This part closes the underside of a waterproof steering servo, 100,000 a year. Positions are from the case middle, with z up from the servo's lowest point.

- Case above: flat face at z 6.5, 40.8×20.2 mm outside, round a 38.1×17.5 mm room with 5.2 mm cut corners. Its seal lies up to 0.96 mm outside the room and needs a flat land.
- Four 2 mm screws on 36.3×15.8 mm; heads 3.4 mm across, bearing at z 1.4.
- Motor at x −9.95: 17 mm across, back at z 3.7, with a 4.5 mm boss down to z 2.8 and solder tags at y ±5.6 down to z 2.7.
- Circuit board: x 0.2 to 18.8, 17 mm wide, underside at z 10.
- Lead's rubber grommet through the +x end wall: a wedge 5.8 mm wide at z 3.1 and 6.4 mm at z 6.7.

Motor and board are glued; catch them if the glue fails. IP67.

The cover is a shallow tray with a flat rim for the seal. It is injection moulded in PA6-GF30 in a two-plate mould.

The floor is 1.2 mm thick, with its top at z 2.6, except where it is sunk under the motor. The rim is about 1.4 mm wide on the long sides. The screw holes are 2.2 mm and lie in the full corners outside the seal, so they need no sealing. A bevel runs round the base, so each screw gets a flat 3.6 mm pad for its whole head.

Lips 0.9 mm thick rise 0.9 mm into the case along the board's sides and locate the cover. Four posts end 0.2 mm under the board. A ring round the motor's boss ends 0.3 mm under the motor. Neither touches unless the glue lets go.

The floor is sunk by 0.4 mm, to z 2.2, in a 13 mm square under the boss, the tags and the 1 mm wires soldered to them. At z 2.6 it would lie only 0.1 mm under the tags and 0.2 mm under the boss, and a loose motor would land on its tags before it reached the ring. Sunk, it lies 0.5 mm under the tags and 0.6 mm under the boss, so the ring catches the motor first, and the wires still have 1.2 mm of height. That leaves 0.8 mm of floor there.

The posts run down to the floor. If they started at the seam, they would overhang the lips' inner faces by 0.14 mm, an undercut that locks the cover on the mould's core.

The notch in the end wall is 6.0 mm wide at the seam and narrows by 5° a side. As the screws pull the cover up, it wedges round the grommet and squeezes it by about 0.2 mm.

CAD program (CadQuery, mm):

```python
"""Bottom cover."""

import math
import cadquery as cq

LENGTH, WIDTH, CORNER_R = 40.4, 19.8, 1.0  # at the upper seam
DRAFT, WALL = 0.5, 1.2
SLOPE = math.tan(math.radians(DRAFT))
Z_BASE, Z_LOW_SEAM, Z_UP_SEAM = 1.4, 6.5, 27.6
FLARE = (Z_UP_SEAM - Z_LOW_SEAM) * SLOPE  # what the middle case gains a side by its draft
BEVEL_W, BEVEL_H, BEVEL_R = 1.1, 1.3, 0.6  # round the base
ROOM_L, ROOM_W, ROOM_CORNER = 38.1, 17.5, 5.2  # room at both seams, corners left full for the screws
LIP_T, LIP_H, LIP_PLAY, LEAD_IN, TRAY_IN = 0.9, 0.9, 0.05, 0.3, 0.1
SCREW_PITCH_X, SCREW_PITCH_Y = 36.3, 15.8
SCREW_HOLE_D = 2.2
SCREW_PAD_D = 3.6


class Gear:
    def __init__(self, module, teeth, shift):
        self.module = module
        self.teeth = teeth
        self.shift = shift

    @property
    def pitch_d(self):
        return self.module * self.teeth


PINION_2, WHEEL_3 = Gear(0.4, 10, 0.4), Gear(0.4, 35, -0.4)
PINION_3, OUTPUT_WHEEL = Gear(0.6, 10, 0.4), Gear(0.6, 27, -0.15)
X_OUTPUT = 10.3
X_CENTRE = X_OUTPUT - (PINION_3.pitch_d + OUTPUT_WHEEL.pitch_d) / 2 - (PINION_3.shift + OUTPUT_WHEEL.shift) * PINION_3.module  # gears 1 and 3
X_END = X_CENTRE - (PINION_2.pitch_d + WHEEL_3.pitch_d) / 2  # gear 2, over the motor
BRIDGE_D = 6.8
MOTOR_L = 21.0
Z_MOTOR_FACE = 24.7
MOTOR_GAP = 0.3
MOTOR_NOSE_D = 4.5
Z_MOTOR_BACK = Z_MOTOR_FACE - MOTOR_L
BAY_X = -3.2
Z_BOARD = 10.0
LEDGE_XS = (1.4, 12.6)
LEDGE_W = 0.8
BOARD_PLAY = 0.2
SINK_X, SINK_L, SINK_R, SINK_H = -7.5, 13.0, 1.0, 0.4  # sunk square in the floor, under the motor's boss, tags and wires
NOTCH_W, NOTCH_TAPER, NOTCH_R, Z_NOTCH = 6.0, 5, 0.5, 3.3


def level(z):
    return cq.Workplane("XY", origin=(0, 0, z))


def case_outline(grow):
    return cq.Sketch().rect(LENGTH + 2 * grow, WIDTH + 2 * grow).vertices().fillet(CORNER_R + grow)


def room_outline(grow):
    """The eight-sided room, which the lips and the seam rings follow."""
    return (
        cq.Sketch()
        .rect(ROOM_L + 2 * grow, ROOM_W + 2 * grow)
        .vertices()
        .chamfer(ROOM_CORNER + grow * (2 - math.sqrt(2)))
        .reset()
        .vertices()
        .fillet(2 + grow)
    )


def notch_outline():
    """The bottom cover's notch, which widens toward the seam so that it wedges over the grommet."""
    top = NOTCH_W / 2
    bottom = top - (Z_LOW_SEAM - Z_NOTCH) * math.tan(math.radians(NOTCH_TAPER))
    return (
        cq.Sketch()
        .polygon([(-bottom, Z_NOTCH), (bottom, Z_NOTCH), (top, Z_LOW_SEAM), (-top, Z_LOW_SEAM), (-bottom, Z_NOTCH)])
        .vertices("<Y")
        .fillet(NOTCH_R)
    )


def hanging(outline, z, depth):
    """A body that hangs from the outline and narrows downward by the draft."""
    return level(z).placeSketch(outline).extrude(depth, taper=DRAFT).mirror("XY", (0, 0, z))


z_floor, z_bevel = Z_BASE + WALL, Z_BASE + BEVEL_H
z_sunk = z_floor - SINK_H
z_lip = Z_LOW_SEAM + LIP_H
grow = FLARE - (Z_LOW_SEAM - z_bevel) * SLOPE
lip_x0, lip_x1 = BAY_X + 1.5, ROOM_L / 2 - 2.5

# shell with a blended bevel round its base, and a flat pad under each screw head
base = (
    cq.Sketch()
    .rect(LENGTH + 2 * (grow - BEVEL_W), WIDTH + 2 * (grow - BEVEL_W))
    .vertices()
    .fillet(CORNER_R)
)
cover = (
    cq.Workplane("XY")
    .placeSketch(
        base.moved(cq.Location((0, 0, Z_BASE))),
        case_outline(grow).moved(cq.Location((0, 0, z_bevel))),
        case_outline(FLARE).moved(cq.Location((0, 0, Z_LOW_SEAM))),
    )
    .loft(ruled=True)
    .edges()
    .filter(lambda e: min(abs(e.Center().z - z) for z in (Z_BASE, z_bevel)) < 0.01)
    .fillet(BEVEL_R)
)
pads = level(Z_BASE).rarray(SCREW_PITCH_X, SCREW_PITCH_Y, 2, 2).circle(SCREW_PAD_D / 2).extrude(BEVEL_H)
cover = cover.union(pads)

# tray
tray = (
    hanging(room_outline(-TRAY_IN), Z_LOW_SEAM, Z_LOW_SEAM - z_floor)
    .faces("<Z")
    .edges()
    .fillet(WALL / 2)
)
cover = cover.cut(tray)

# sunk floor, so that a loose motor meets the ring before its tags or wires meet the floor
sink = (
    cq.Workplane("XY", origin=(SINK_X, 0, z_sunk))
    .rect(SINK_L, SINK_L)
    .extrude(SINK_H)
    .edges("|Z")
    .fillet(SINK_R)
)
cover = cover.cut(sink)

# lips that enter the bay, and posts that catch the board if its adhesive lets go
lip_span = (
    cq.Workplane("XZ")
    .polyline([
        (lip_x0 - Z_LOW_SEAM * SLOPE, 0),
        (lip_x1 + Z_LOW_SEAM * SLOPE, 0),
        (lip_x1 - (Z_BOARD - Z_LOW_SEAM) * SLOPE, Z_BOARD),
        (lip_x0 + (Z_BOARD - Z_LOW_SEAM) * SLOPE, Z_BOARD),
    ])
    .close()
    .extrude(WIDTH, both=True)
)
lips = (
    level(z_floor)
    .placeSketch(room_outline(-LIP_PLAY))
    .extrude(z_lip - z_floor)
    .faces(">Z")
    .edges()
    .chamfer(LEAD_IN / 2)
    .cut(hanging(room_outline(-LIP_PLAY - LIP_T), z_lip, z_lip - z_floor))
    .intersect(lip_span)
)
posts = (  # posts that started at the seam would overhang the lips
    level(z_floor)
    .pushPoints([(x, j * (ROOM_W / 2 - LIP_PLAY - LIP_T / 2 - LEAD_IN / 2)) for x in LEDGE_XS for j in (-1, 1)])
    .rect(2 * LEDGE_W, LIP_T)
    .extrude(Z_BOARD - BOARD_PLAY - z_floor, taper=DRAFT)
)
cover = cover.union(lips).union(posts)

# ring that catches the motor if its glue lets go, notch for the grommet
ring = (
    cq.Workplane("XY", origin=(X_END, 0, z_sunk))
    .circle(BRIDGE_D / 2)
    .circle(MOTOR_NOSE_D / 2 + 0.15)
    .extrude(Z_MOTOR_BACK - MOTOR_GAP - z_sunk)
)
notch = (
    cq.Workplane("YZ", origin=(LENGTH / 2, 0, 0))
    .placeSketch(notch_outline())
    .extrude(2 * WALL, both=True)
)
cover = cover.union(ring).cut(notch)

# screw holes; they lie outside both seam rings and need no seal
screw_holes = (
    level(Z_BASE)
    .rarray(SCREW_PITCH_X, SCREW_PITCH_Y, 2, 2)
    .circle(SCREW_HOLE_D / 2)
    .extrude(Z_LOW_SEAM - Z_BASE)
)
result = cover.cut(screw_holes)
```
